Under the nose of a spray drone a camera and an obstacle radar have to look straight ahead, and this part holds them to the flat plastic floor above. Measured from a point of the floor's underside on the centre line, the floor offers bosses for 2.9 mm tapping screws 43 mm to either side and 16 mm ahead; the camera is 28 mm wide, 22 high and 23 deep with its lens, the radar 36 x 22 x 12, and each has two M3 threads in its back, 18 mm apart at mid-height. Two 6 mm hoses cross the datum's plane at least 50 mm to either side and 7.5 mm below the floor, running forward and outward; the units weigh 55 g together, the place is wet and shakes, and 1,200 are built a year.

With 55 g to hold, the room between the hoses decides more than strength. I cut the part by laser from 1.52 mm 5052 sheet, which bends without cracking and stands the wet once anodised, and fold it once.

The hanging leg is 30 mm deep. Camera and radar sit side by side on it, 4 mm apart, and take up 68 mm, so the leg is 72 mm wide. That leaves about 10 mm to the nearer hose. The screws lie further out, so the flange is 100 mm wide and carries them in two ears. The ears stand 6 mm back from the leg's face. The bend, with its inner radius of 2 mm, ends 3.5 mm from that face, so it stays clear of the ears. The notches beside the leg have 1.5 mm corners.

The flange reaches 26 mm forward and roofs the camera's lens. All holes are 3.4 mm, and the units' centres hang 17 mm under the floor.

CAD program (build123d, mm):

```python
"""Nose bracket. An angle under the shell for the camera and the obstacle radar"""

import math
from build123d import *

CLEAR = {3: 3.4, 4: 4.5, 5: 5.5}
NOSE_W = 100
NOSE_FLANGE = 26
NOSE_DROP = 30
NOSE_T = 1.52
NOSE_BEND = 2
NOSE_SCREW = (43, -16)
NOSE_LEG_W, NOSE_NOTCH, NOSE_NOTCH_R = 72, 6, 1.5  # the hanging leg passes between the front arms' hoses, and the flange's ears stand back from the bend
CAMERA_X, RADAR_X, NOSE_EYE_Z, NOSE_PITCH = -19, 17, -17, 18
UP = (Align.CENTER, Align.CENTER, Align.MIN)
Y = Vector(0, 1, 0)
Z = Vector(0, 0, 1)


def tan(a):
    return math.tan(math.radians(a))


def facing(point, way=Z):
    return Location(Plane(Vector(point), z_dir=Vector(way)))


def pin(point, way, d, length, draft=0, mode=Mode.ADD):
    """A round boss or core that narrows by its draft as it runs along way from a point, or from each of a list."""
    with Locations(*(facing(p, way) for p in (point if isinstance(point, list) else [point]))):
        if draft:
            Cone(d / 2, d / 2 - length * tan(draft), length, align=UP, mode=mode)
        else:
            Cylinder(d / 2, length, align=UP, mode=mode)


NOSE_EYES = [x + s * NOSE_PITCH / 2 for x in (CAMERA_X, RADAR_X) for s in (-1, 1)]

with BuildPart() as bracket:
    with BuildSketch(Plane.YZ) as section:
        Polygon((-NOSE_FLANGE, 0), (-NOSE_FLANGE, -NOSE_T), (-NOSE_T, -NOSE_T), (-NOSE_T, -NOSE_DROP), (0, -NOSE_DROP), (0, 0), align=None)
        fillet(section.vertices().sort_by_distance((0, 0))[0], NOSE_BEND + NOSE_T)
        fillet(section.vertices().sort_by_distance((-NOSE_T, -NOSE_T))[0], NOSE_BEND)
    extrude(amount=NOSE_W / 2, both=True)
    with BuildSketch():
        with Locations((-NOSE_W / 2, 0), (NOSE_W / 2, 0)):
            RectangleRounded(NOSE_W - NOSE_LEG_W, 2 * NOSE_NOTCH, NOSE_NOTCH_R)
    extrude(amount=-NOSE_DROP, mode=Mode.SUBTRACT)
    for side in (-1, 1):
        pin((side * NOSE_SCREW[0], NOSE_SCREW[1], 0), -Z, CLEAR[3], NOSE_T, mode=Mode.SUBTRACT)
    for x in NOSE_EYES:
        pin((x, 0, NOSE_EYE_Z), -Y, CLEAR[3], NOSE_T, mode=Mode.SUBTRACT)

result = bracket.part
```
